- Lower part of a sealed enclosure for servo drives and safety electronics on a construction machine; a separate lid closes it.
- Datum: centre of four rubber mounts with M6 threads, at their top. They stand at ±138 mm lengthwise and ±135 mm across.
- A 6 mm mounting plate lies inside on the floor. Units and wiring need 325 × 400 mm and reach 145 mm up.
- Motor leads come from below through a membrane entry plate, which needs an opening of 42 × 360 mm with 12 mm corners, centred 4 mm behind the datum.
- Front wall: four 8 mm cables, at 158 and 180 mm across, in each case 28 and 52 mm up.
- Rear wall: four thin leads, three of 6 mm and the last of 5 mm, at −116/85, −98/50, −64/62 and 21/62 mm.
- Room: 380 mm long, 488 mm wide, 190 mm high.
- Dust, splashes, vibration, air to 40 °C; 60 W of heat inside.
- 120 a year.

Dust rules out vents, so the box must shed its heat through its skin. Box and lid have about 0.54 m² of surface; at 6.5 W/m²K, 60 W warms them by some 17 K, which the electronics can bear.

Folded DC01 sheet, 1.9 mm thick, suits 120 a year: one laser-cut blank, four bends, grey paint. The box is 348 × 430 mm and 145 mm high, level with the highest wiring, and its straight rim takes a push-on lid seal. The slits at the folded corners are closed with seam sealer, which avoids weld distortion. Walls no longer than their bends would leave slits 4.9 mm wide, too wide for unbacked sealer to hold under vibration. So each wall runs 3.2 mm further at both ends, from just above its bend; this leaves slits of 0.35 mm and a small relief hole at the foot, which the sealer fills.

The floor has the 42 × 360 mm slot for the entry plate and four 6.6 mm holes over the mounts. The screws also pass through the mounting plate, so the stiff plate carries the units and the sheet only encloses them. Four 14 mm holes in front and four 12 mm holes behind take rubber grommets. The rear ones are closed membrane grommets, pierced by the leads; an open 7 mm bore would be 1 to 2 mm too wide for the leads and let dust in.

CAD program (build123d, mm):

```python
"""Control box."""

import math
from functools import cache
from build123d import *

T2 = 1.9
T6 = 6.35
T13 = 12.7
T19 = 19.05
BEND_R = 2  # inside radius of the folds in 1.9 sheet; twice this in 3.04
FACED = 1.5
CLEAR = {3: 3.4, 4: 4.5, 5: 5.5, 6: 6.6, 8: 9, 10: 11, 12: 13.5, 16: 17.5}
PORT_D = 36
BOX_X, BOX_Y, BOX_Z, BOX_H = (405, 753), 215, 420, 145
BOX_POSTS = [(x, y) for x in (440, 716) for y in (-135, 135)]
SLOT_X = 582
SLOT = (42, 360)
TRUNK_PORTS = [(y, z) for y in (158, 180) for z in (472, 448)]  # y and z of the holes in the box's front wall
REAR_PORTS = {"radio": (-98, 470), "stop": (-116, 505), "key": (-64, 482), "beacon": (21, 482)}
BEAM_WALL = 6.35
BEAM_PORT = 40
GROMMETS = {"Small grommet": (12, 7, T2), "Large grommet": (20, 14, T2), "Tray grommet": (40, 34, T2),
            "Beam grommet": (BEAM_PORT, 34, BEAM_WALL), "Plate grommet": (PORT_D, 30, T19), "Lead grommet": (14, 8, T19), "Rib grommet": (11, 6, T13 - FACED),
            "Trunk grommet": (14, 8, T2), "Fork grommet": (18, 12, T13), "Cheek grommet": (18, 12, T6)}  # hole, bore and wall; a membrane closes the small one's bore, and the lead pierces it


def profile(points):
    """A face through corners (x, y), or (x, y, radius) where the corner is rounded."""
    corners, runs = [Vector(*p[:2]) for p in points], []
    for k, (p, here) in enumerate(zip(points, corners)):
        if len(p) < 3 or not p[2]:
            runs.append([here])
            continue
        back, on = (corners[k - 1] - here).normalized(), (corners[(k + 1) % len(corners)] - here).normalized()
        half = math.radians(back.get_angle(on)) / 2
        runs.append([here + back * (p[2] / math.tan(half)), here + (back + on).normalized() * (p[2] / math.sin(half) - p[2]), here + on * (p[2] / math.tan(half))])
    edges = []
    for run, after in zip(runs, runs[1:] + runs[:1]):
        if len(run) == 3:
            edges.append(Edge.make_three_point_arc(*run))
        if (after[0] - run[-1]).length > 1e-6:
            edges.append(Edge.make_line(run[-1], after[0]))
    face = Face(Wire(edges))
    return face if face.normal_at().Z > 0 else -face


def rect(x0, x1, y0, y1, r=0):
    return profile([(x0, y0, r), (x1, y0, r), (x1, y1, r), (x0, y1, r)])


def about_x(half):
    """Completes an outline that is symmetric about the x axis."""
    return half + [(p[0], -p[1], *p[2:]) for p in reversed(half)]


def about_y(half):
    return half + [(-p[0], *p[1:]) for p in reversed(half)]


def holes(d, points, plane=Plane.XY, reach=60):
    """Holes square through a plate that lies on the plane."""
    with Locations(*[plane.location * Pos(*p) for p in points]):
        Cylinder(d / 2, 2 * reach, mode=Mode.SUBTRACT)


def window(face, reach=60):
    extrude(face, reach, both=True, mode=Mode.SUBTRACT)


def lid(length, width, t, chamfer, drops):
    """A folded lid with mitred corners. Its outer top lies at z = 0, centred; drops: how far the walls at +x, +y, -x and -y hang down."""
    r, relief, gap = BEND_R if t < 3 else 2 * BEND_R, t / 2 + 0.5, 0.25
    back = (r + t) * (math.tan(math.pi / 8) if chamfer else 1)
    a, b = length / 2 - chamfer - back, width / 2 - chamfer - back
    extrude(Pos(0, 0, -t) * profile(about_x([(a, b - relief), (a - relief, b), (relief - a, b), (-a, b - relief)])), t)
    for k, drop in enumerate(drops):
        out, half, wall = ((a, b - relief, width / 2 - t - gap), (b, a - relief, length / 2 - t - gap))[k % 2]
        edge = Rot(0, 0, 90 * k - 90) * Pos(0, out, -t)
        if chamfer:
            legs = [(45, chamfer * math.sqrt(2) - 2 * back, half, wall - 1), (45, drop - chamfer - back, wall, wall)]
        else:
            legs = [(90, drop - back, wall, wall)]  # above the bend the walls run on, to leave slits of 0.35 at the corners
        for angle, run, near, far in legs:
            add(edge * Solid.revolve(Plane.XZ * rect(-half, half, 0, t), angle, Axis((0, 0, -r), (-1, 0, 0))))
            edge = edge * Pos(0, 0, -r) * Rot(-angle, 0, 0) * Pos(0, 0, r)
            start = [(half, 0), (near, relief + 1)] if near > half else [(half, 0)]
            extrude(edge * profile(about_y(start + [(far, run)])), t)
            edge, half = edge * Pos(0, run, 0), far


def cable_slot(x, wider=0):
    a, b = SLOT[0] / 2 + wider, SLOT[1] / 2 + wider
    return rect(x - a, x + a, -b, b, 12 + wider)


@cache
def make_control_box():
    """Drawn bottom up, about the middle of its floor's outer face, 1 mm behind the mounts' centre; x points to the rear, and y is reversed. The slits of its corners are closed with seam sealer"""
    with BuildPart() as p:
        mid = sum(BOX_X) / 2
        lid(BOX_X[1] - BOX_X[0], 2 * BOX_Y, T2, 0, (BOX_H,) * 4)
        window(cable_slot(SLOT_X - mid), 10)
        holes(CLEAR[6], [(x - mid, y) for x, y in BOX_POSTS], reach=5)
        for x, d, ports in ((BOX_X[0], GROMMETS["Trunk grommet"][0], TRUNK_PORTS), (BOX_X[1], GROMMETS["Small grommet"][0], REAR_PORTS.values())):
            holes(d, [(-y, BOX_Z - z) for y, z in ports], Plane.YZ.offset(x - mid), 5)
    return p.part


result = make_control_box()
```
